A small slit socket in a plug-in connector can be ruined by a pin that comes in crooked. This guard goes over it, centres the pin and keeps the socket's two tines from being bent too far. We need 36,000 a year, for indoor air.

Measure from the shoulder on the socket where the guard stands, forwards, in mm. The shoulder is 1.65 across. In front of it is a seat 1.4 across and 1.5 long, on which the guard is crimped. The tines then run on to 7.5, tapering from 1.4 to 1.1, and each spreads by about 0.05 when the pin enters.

The pin is round, 0.76 across. All this sits in a plastic tube with a 1.8 bore that ends at 8.25. The socket can slide 0.3 forward, and the guard must not then stand out of the tube.

It is a plain cup with a pierced end, in brass C260, which is ductile enough both to be deep-drawn from strip and to take the crimp. It is gold flashed over nickel.

The outside is 1.65 mm, flush with the socket's shoulder and 0.075 mm a side inside the tube. The 1.4 mm bore fits the seat, leaving a wall of 0.125 mm. At the tines' tips there is 0.15 mm a side: enough for them to spread, and a stop if a crooked pin pushes one further.

The length is 7.95 mm, so the mouth comes just flush with the tube when the socket slides forward. The end ring is 0.3 mm thick and begins 0.15 mm beyond the tines.

The ring is closed, so a pin cannot force it open. Its 0.85 mm hole leaves 0.045 mm a side round the pin, and edges rounded to 0.15 mm lead the pin in.

CAD program (FreeCAD, mm):

```python
"""Signal sleeve."""

import FreeCAD as App
import Part
from FreeCAD import Vector

SIGNAL = {"room": 1.8, "mouth": 16.7, "sleeve": 1.65, "entry": 0.85, "lip": 0.3,
          "seat": 1.4, "nose": 1.1, "tines": 6, "slit": 0.4, "bore": 0.7, "deep": 3, "collar": 3.5, "barrel": 1.6, "wire": 1}  # for AWG 22
SEAT_L, TINE_GAP = 1.5, 0.15  # the sleeve's seat, and the room before the tines


def sleeve_length(kind):
    return SEAT_L + kind["tines"] + TINE_GAP + kind["lip"]


kind = SIGNAL

length = sleeve_length(kind)
sleeve = Part.makeCylinder(kind["sleeve"] / 2, length)
sleeve = sleeve.cut(Part.makeCylinder(kind["seat"] / 2, length - kind["lip"]))
sleeve = sleeve.cut(Part.makeCylinder(kind["entry"] / 2, length + 2, Vector(0, 0, -1)))
rims = [e for e in sleeve.Edges if e.BoundBox.ZMin > length - 0.01]
sleeve = sleeve.makeFillet(kind["lip"] / 2, rims)

result = sleeve
Part.show(result)
```
